Each rubber cleaning roller of a robot vacuum is a soft tube, 171 mm long with a 19 mm bore, that needs a stiff core. A moulded plug goes 9 mm into each end of the tube; its hub is 10 mm across and will be shaped to whatever section the core has, but the outer 1.5 mm at each end must stay solid plug. Between the plugs, two foam sleeves, each 62 mm long and lying against a plug, support the tube on the core and leave the middle 29 mm empty; their bore will be made to suit the core. The core has to pass up to 0.13 N·m between the plugs and carry 7 N at mid-length, while a second roller's vanes pass only 1 mm away. Floors may be damp, and one million cores are needed a year.

Stiffness decides this part, because a sagging roller would touch its neighbour. I take a steel hexagon 6 mm across flats and 168 mm long, which leaves 1.5 mm of plug at each end.

Its second moment of area is 0.06 × 6⁴ = 78 mm⁴. Under 7 N at mid-length it bends 7 × 168³ / (48 × 205,000 × 78) = 0.04 mm, well inside the 1 mm gap. An acetal bar of the same section, about 75 times less stiff, would bend over 3 mm and let the vanes collide.

The hexagon also carries the torque. Its flats turn the plugs directly, so there is no cross pin, spline or machined flat. It measures 6.9 mm over its corners, which leaves about 1.5 mm of plastic in a 10 mm hub.

Drawn hexagon bar only has to be sawn to length. Free-cutting steel saws cleanly, tumbling takes off the burrs that would scrape the plugs, and thin zinc plating protects against damp.

CAD program (build123d, mm):

```python
"""Roller shaft."""

import math
from build123d import *

DRAFT = 0.6
SHAFT_AF = 6
SHAFT_L = 168


def polar(r, angle, at=(0, 0)):
    return at[0] + r * math.cos(math.radians(angle)), at[1] + r * math.sin(math.radians(angle))


def outline(points):
    """A closed sketch; a third number rounds that corner."""
    corners = [p[:2] for p in points]
    if sum(a[0] * b[1] - b[0] * a[1] for a, b in zip(corners, corners[1:] + corners[:1])) < 0:
        corners.reverse()
    with BuildSketch() as sketch:
        Polygon(*corners, align=None)
        for x, y, r in (p for p in points if len(p) > 2 and p[2]):
            fillet(sketch.vertices().sort_by_distance((x, y, 0))[0], r)
    return sketch.sketch


def drawn(sketch, z0, z1, lean=DRAFT):
    """The sketch extruded from z0 to z1, its sides leaning in on the way."""
    with BuildPart() as feature:
        extrude(Pos(0, 0, z0) * sketch, amount=z1 - z0, dir=(0, 0, 1))
        if lean:
            draft([f for f in feature.faces() if abs(f.normal_at().Z) < 0.5], Plane.XY.offset(z0), lean if z1 > z0 else -lean)
    return feature.part


def plate(points, z0, z1, lean=DRAFT):
    return drawn(outline(points), z0, z1, lean)


def prism(at, sides, flats, z0, z1, lean=0):
    return plate([polar(flats / 2 / math.cos(math.pi / sides), 360 * k / sides + 45 * (sides == 4), at) for k in range(sides)], z0, z1, lean)


with BuildPart() as shaft:
    add(prism((0, 0), 6, SHAFT_AF, -SHAFT_L / 2, SHAFT_L / 2))

result = shaft.part
```
